A rack server's left ear is screwed to the rack with an M5 pan head screw, which this cap hides. It must pull off by hand, without tools, and click back on. Measured from the ear plate's top and outer edges, the screw is 5.75 mm down and 8.75 mm in; allow 9.7 mm diameter and 4.5 mm height for its head. That place is the middle of a slot 8.5 mm wide and 6.6 mm high, in which the screw may stand off centre. Below, a fixed cover ends 15.3 mm down. It is 20.8 mm wide at the plate, set in 0.4 mm from the outer edge, and its face is 20 mm forward and 19.1 mm wide, drawn in 1.5 mm on the inner side and 0.2 mm on the outer. Its end has a 9.2 mm wide slot, 10.3 mm in, whose front edge is 6 mm ahead of the plate. Beside the slot stand two rails, 5.1 to 6.3 mm from its middle, with hooks out to 7.6 mm that start 1.45 mm above the cover's end. The rails reach 17 mm ahead of the plate and 2.75 mm above the cover's end. The plate's outer edge is notched 4.4 mm high and 2.1 mm deep, 12 mm down. The plate's corner radius is 6.5 mm. We need 2,500 a year.

The cap continues the fixed cover's outline and takes the plate's 6.5 mm corner. It is moulded in PC-ABS V0 with 1.5 mm walls, hollow towards the plate and the cover, so it leaves the mould without slides. Over the screw head the top wall and its ribs are notched, 13.5 mm wide and 4.5 mm forward from the plate. A round 9.7 mm pocket under the wall would not clear the head: it leaves 0.1 mm round a 9.5 mm head that its slot lets stand 0.8 mm higher and 1.75 mm to either side, and a rib on top would reach 0.4 mm into it and catch the mould's core. At its highest the head ends 5.75 - 0.8 - 4.75 = 0.2 mm below the plate's top edge, which leaves no room for a wall. Sideways it needs 9.5 + 2 x 1.75 = 13 mm, so the notch clears it by about 0.2 mm at either end. The notch is open towards the plate and needs no slide; the head stays hidden from the front, but shows from above and, as the notch runs through the rounded corner, by up to 2 mm from the outer side.

A tongue 8 mm wide springs from the front wall and carries a 0.8 mm barb for the slot. The barb sits 13 mm from the tongue's root and has to give 0.7 mm. At 1.25 mm thick the strain is 1.5 x 1.25 x 0.7 / 13² = 0.8%, low enough for repeated use. It has a ramp on both sides, the steeper one for holding. That one stands at 45° and is 0.85 mm long, so that the cap pulls off by hand: the tongue presses with about 3 N, and with PC-ABS on itself a friction of 0.5 asks for a pull of 3 x (0.5 + 1) / (1 - 0.5 x 1) = 9 N, and 0.6 for 12 N. A ramp 0.5 mm long would stand at 60° and ask for 3 x (0.5 + 1.7) / (1 - 0.5 x 1.7) = 44 N at a friction of 0.5, while 0.6 would lock it.

Ledges run under the cover's hooked rails and keep the barb engaged. A 4 mm tab enters the plate's notch. Low ribs on both sides and on top give the fingers a grip; the notch leaves one of the three on top whole.

The part in FreeCAD (millimetres):

```python
"""Upper left cap. Pulls off to uncover a rack screw; the shell is the fixed cover below it.

The front is -y and up is +z. The ear plate's front face is y = -2, its top edge z = 88 and its outer edge x = -241.3.
"""

from math import radians, sqrt, tan

import FreeCAD as App
import Part
from FreeCAD import Vector

SIDES = (-1, 1)
DRAFT = 0.6  # mouldings
RACK_W = 482.6
RACK_HOLES = (465.1, 76.2)
EAR_T = 2
EAR_ZS = (0.3, 88)
EAR_CORNER = 6.5
EAR_FRONT, EAR_INNER, EAR_SLOPE, EAR_WALL, GRIP = -22, 220.1, 1.5, 1.5, 0.4
EAR_OUTER, EAR_RIBS = RACK_W / 2 - GRIP, [8 + 2.9 * i for i in range(3)]  # ribs: from the ear's end
SHELL_ZS = (17.3, 72.7)
CAP_TAB, CAP_TONGUE, CAP_BARB = (12, 4), (231, 8, -8), 0.8  # from the ear's end, long; x, wide, catch
CAP_RAILS, CAP_LEDGE = (5.1, 6.3, 7.6), 1.35  # hooked rails on the shell, from the tongue's middle
RACK_HEAD = (13.5, 4.5)  # notch over the pan head of an M5 rack screw, which has play in its slot: wide, forward from the plate


def box(xs, ys, zs):
    """A block between two values on each axis."""
    size = [abs(v[1] - v[0]) for v in (xs, ys, zs)]
    return Part.makeBox(*size, Vector(min(xs), min(ys), min(zs)))


def span(middle, size):
    return middle - size / 2, middle + size / 2


def drafted(xs, zs, y_wide, y_narrow, draft=DRAFT):
    """A moulded block that tapers along y."""
    lean = abs(y_wide - y_narrow) * tan(radians(draft))
    sections = []
    for y, inset in ((y_wide, 0), (y_narrow, lean)):
        x0, x1 = min(xs) + inset, max(xs) - inset
        z0, z1 = min(zs) + inset, max(zs) - inset
        corners = [(x0, z0), (x1, z0), (x1, z1), (x0, z1), (x0, z0)]
        sections.append(Part.makePolygon([Vector(x, y, z) for x, z in corners]))
    return Part.makeLoft(sections, True, True)


def ear_skin(s, zs, front, inset=0):
    """An ear's outside between two heights, or with an inset its hollow; the upper outer corner is rounded."""
    r = EAR_CORNER - inset
    sections = []
    for y in (-EAR_T, front):
        lean, slope = (-EAR_T - y) * tan(radians(DRAFT)), EAR_SLOPE * (y + EAR_T) / (EAR_FRONT + EAR_T)
        x0, x1 = EAR_INNER + slope + inset, EAR_OUTER - lean - inset
        z0, z1 = zs[0] + lean, zs[1] - lean
        start, finish = Vector(s * x1, y, z1 - r), Vector(s * (x1 - r), y, z1)
        middle = Vector(s * (x1 - r + r / sqrt(2)), y, z1 - r + r / sqrt(2))
        sides = Part.makePolygon([finish, Vector(s * x0, y, z1), Vector(s * x0, y, z0), Vector(s * x1, y, z0), start])
        sections.append(Part.Wire([Part.Arc(start, middle, finish).toShape()] + sides.Edges))
    return Part.makeLoft(sections, True, True)


def cap_hollow(s, seam, end):
    hollow = ear_skin(s, (seam - EAR_WALL, end - EAR_WALL), EAR_FRONT + EAR_WALL, EAR_WALL)
    for k in SIDES:  # ledges that run under the shell's rails
        edge = s * CAP_TONGUE[0] + k * (CAP_RAILS[1] + 0.1)
        hollow = hollow.cut(
            drafted((edge, edge + k * 6), (seam - 3, seam + CAP_LEDGE), EAR_FRONT + EAR_WALL, -EAR_T)
        )
    return hollow


s = -1

seam, end = SHELL_ZS[1] + 0.1, EAR_ZS[1]
x, w, catch = CAP_TONGUE
tongue = [(EAR_FRONT + 1, 0.2), (catch, 0.05), (catch + 0.85, -CAP_BARB), (catch + 1, -CAP_BARB),  # ramps both ways; the one that holds is at 45 degrees
          (catch + 3, 0.3), (catch + 3, 1.2), (EAR_FRONT + 1, 1.45)]

cap = ear_skin(s, (seam, end), EAR_FRONT).cut(cap_hollow(s, seam, end))
profile = Part.makePolygon([Vector(s * x - w / 2, y, seam + z) for y, z in tongue + tongue[:1]])
cap = cap.fuse(
    Part.Face(profile)
    .extrude(Vector(w, 0, 0))
    .common(drafted(span(s * x, w), span(seam, 8), EAR_FRONT + 1, catch + 3))
)
cap = cap.fuse(
    box((s * (EAR_OUTER - EAR_WALL), s * EAR_OUTER), (-EAR_T, -0.2), span(end - CAP_TAB[0], CAP_TAB[1]))
)
ribs = []
for i, rib in enumerate(EAR_RIBS):  # grip ribs on both sides and on the end
    for face, out in ((EAR_INNER, -1), (EAR_OUTER, 1)):
        xs = s * (face + out * GRIP), s * (face - out * 1.4)
        ribs.append(drafted(xs, span(end - rib, 1.5), -EAR_T, -11, draft=3))
    ribs.append(drafted(span(s * (224.5 + 4 * i), 1.5), (end + 0.3, end - 1.3), -EAR_T, -11, draft=3))
cap = cap.multiFuse(ribs)

wide, deep = RACK_HEAD
cap = cap.cut(  # after the ribs, so that they clear the screw's head too
    drafted(span(s * RACK_HOLES[0] / 2, wide), (end - EAR_CORNER, end + 1), -EAR_T, -EAR_T - deep)
)

result = cap.removeSplitter()
Part.show(result)
```
